Needed: 1,600 a year of the toothed bar that turns a pinion's rotation into one jaw's travel in a gripper. Datum: the pitch line opposite the pinion's axis, at the bar's underside; x towards the closing direction, y towards the pinion.

- Pinion: 20 teeth, module 0.5, 20 degrees, axis at y 5. It enters the mesh from below. Its teeth are full from z -0.3 to 3.3.
- Travel: 1.4 mm towards -x, 4.6 towards +x. The bar's ends strike fixed walls at x -19.4 and 9.3.
- Channel: z -0.4 to 4.4; on the pinion side of the tail its wall is at y 1.8; behind the nose its wall is at y -5.3 and meets the end wall in a 1.1 mm radius.
- Drive bracket: 2 mm plate, face at y -5, x -18 to -8, z 0 to 4; M1.6 thread at x -13, 2 mm pins at x -16 and -10, all at z 2.
- Acetal pad: 0.1 mm behind the bar from x -1 to 7.
- Load: 30 N along x; greased, dry surroundings.

Sliding teeth need a hard surface, while the pin seats must stay true. The bar is milled from 16MnCr5, its teeth are cut with a form cutter and case-hardened, the seats are left soft, and the back is ground last as the mounting face.

It runs from x -18 to 4.7, which gives exactly the two travels before its ends meet the walls. Teeth cover x -7.4 to 4.3, at least 2.8 mm beyond the pinion's axis at either end of travel. Of the 4 mm height, 3.2 mm is full tooth, and 2.5 mm of that meets the pinion's full teeth, so a root bears about 30 / (2.5 x 0.5 x 0.48) = 50 MPa, 0.48 being a rack tooth's form factor.

The tail is cut 1.1 mm below the tooth tips as a seat for the M1.6 screw's head, which then stays 0.8 mm off the channel wall. Two 2.02 mm seats take bonded pins, which carry the drive.

The teeth have a 0.8 mm chamfer at their lower ends, where the pinion enters. A 1 mm chamfer on the nose's back corner clears the radius in the channel's corner, where a square one would stop the bar about 0.35 mm short of the wall. It also lets the nose slide along the pad without catching.

CAD program (CadQuery, mm):

```python
"""Rack. The origin lies on the pitch line, opposite the pinion's axis."""

import math
import cadquery as cq

CLEARANCE = {1.6: 1.8, 2: 2.2, 2.5: 2.9, 3: 3.4}
PIN_SEAT_D = 2.02
BLOCK_W = 20
TONGUE_L = 10
MODULE, TEETH, PRESSURE_ANGLE, BACKLASH = 0.5, 20, 20, 0.04
TOOTH_LEAD = 0.8  # chamfer on the tooth ends that slide into mesh
RACK_H = 4
RACK_TAIL = 18
RACK_NOSE_CHAMFER = 1
RACK_FIRST_GAP, RACK_LAST_GAP = -5, 3  # tooth gaps, counted from the pinion's axis
RACK_RELIEF = 1.1
RACK_SCREW_D = 1.6
DRIVE_PIN_PITCH = 6
PITCH_R = MODULE * TEETH / 2
TOOTH_PITCH = math.pi * MODULE
RACK_BACK = BLOCK_W / 2 - PITCH_R
RACK_NOSE = RACK_LAST_GAP * TOOTH_PITCH
RACK_SCREW_X = TONGUE_L / 2 - RACK_TAIL
DRIVE_PINS_X = [RACK_SCREW_X + side * DRIVE_PIN_PITCH / 2 for side in (-1, 1)]

slope, root = math.tan(math.radians(PRESSURE_ANGLE)), -1.25 * MODULE
half_gap = TOOTH_PITCH / 4 + BACKLASH / 2
first = RACK_FIRST_GAP * TOOTH_PITCH

rack = (
    cq.Workplane("XY")
    .polyline([
        (-RACK_TAIL, -RACK_BACK),
        (RACK_NOSE - RACK_NOSE_CHAMFER, -RACK_BACK),
        (RACK_NOSE, RACK_NOSE_CHAMFER - RACK_BACK),
        (RACK_NOSE, MODULE),
        (first, MODULE),
        (first, MODULE - RACK_RELIEF),
        (-RACK_TAIL, MODULE - RACK_RELIEF),
    ])
    .close()
    .extrude(RACK_H)
)

gap = (
    cq.Workplane("XY")
    .polyline([
        (-half_gap - root * slope, root),
        (half_gap + root * slope, root),
        (half_gap + MODULE * slope, MODULE),
        (-half_gap - MODULE * slope, MODULE),
    ])
    .close()
    .extrude(RACK_H)
)
for k in range(RACK_FIRST_GAP, RACK_LAST_GAP + 1):
    rack = rack.cut(gap.translate((k * TOOTH_PITCH, 0, 0)))

# lead-in on the teeth's lower ends
lead_in = (
    cq.Workplane("YZ")
    .polyline([(MODULE - TOOTH_LEAD, 0), (MODULE, 0), (MODULE, TOOTH_LEAD)])
    .close()
    .extrude(RACK_TAIL, both=True)
)
rack = rack.cut(lead_in)

result = (
    rack.copyWorkplane(cq.Workplane("XZ", origin=(0, -RACK_BACK, 0)))
    .pushPoints([(RACK_SCREW_X, RACK_H / 2)])
    .hole(CLEARANCE[RACK_SCREW_D])
    .pushPoints([(x, RACK_H / 2) for x in DRIVE_PINS_X])
    .hole(PIN_SEAT_D)
)
```
